A lithium cell in a robot's foot keeps its position counters alive. It is changed by hand, with the power on, through a window in the vertical connector plate. This part covers the window.

All positions are from the window's centre, seen from outside, x to the right:
- Window 50 wide, 38 high, corner radius 17.
- Four 4.2 mm holes at (±15.5, ±22.5) must be covered too.
- M3 threads at (0, ±26).
- A rubber seal, 1 mm when squeezed, lies underneath.
- To the right, a connector's flange begins at x = 29.75.
- To the left, the plate ends at x = -32.
- Screw heads of Ø9.5 stand at (-25, ±33).

Grinding dust and splashes, -20 to 80 °C. 200 are needed a year.

Only a flat cover is needed, so it is laser-cut from 1.9 mm S235 and painted.

The neighbours shape the outline. At the sides there is room for 29 mm from the centre, which laps the window by 4 mm and clears the connector by 0.75. No screw fits there, so the two M3 screws go above and below, in 3.4 mm holes.

A rectangle tall enough for them would run into the plate's screw heads at the left corners. The door therefore tapers to a blunt point at top and bottom. It is 58 wide and 68 high, and passes those heads by 5 mm. The sloping edges still reach 1.7 mm beyond the four small holes, so the seal covers them as well.

CAD program (CadQuery, mm):

```python
"""Battery door."""

import cadquery as cq

THIN_SHEET = 1.9
CLEARANCE = {3: 3.4, 4: 4.5, 5: 5.5, 6: 6.6, 8: 9, 10: 11, 12: 13.5}

DOOR = [(-29, -19), (0, -36), (29, -19), (29, 19), (0, 36), (-29, 19)]
DOOR_SCREWS = [(0, -26), (0, 26)]

thickness = THIN_SHEET

result = (
    cq.Workplane("XY")
    .polyline(DOOR)
    .close()
    .extrude(thickness)
    .edges("|Z and (<X or >X)")
    .fillet(14)
    .edges("|Z and (<Y or >Y)")
    .fillet(12)
    .faces(">Z")
    .workplane(origin=(0, 0, thickness))
    .pushPoints(DOOR_SCREWS)
    .hole(CLEARANCE[3])
)
```
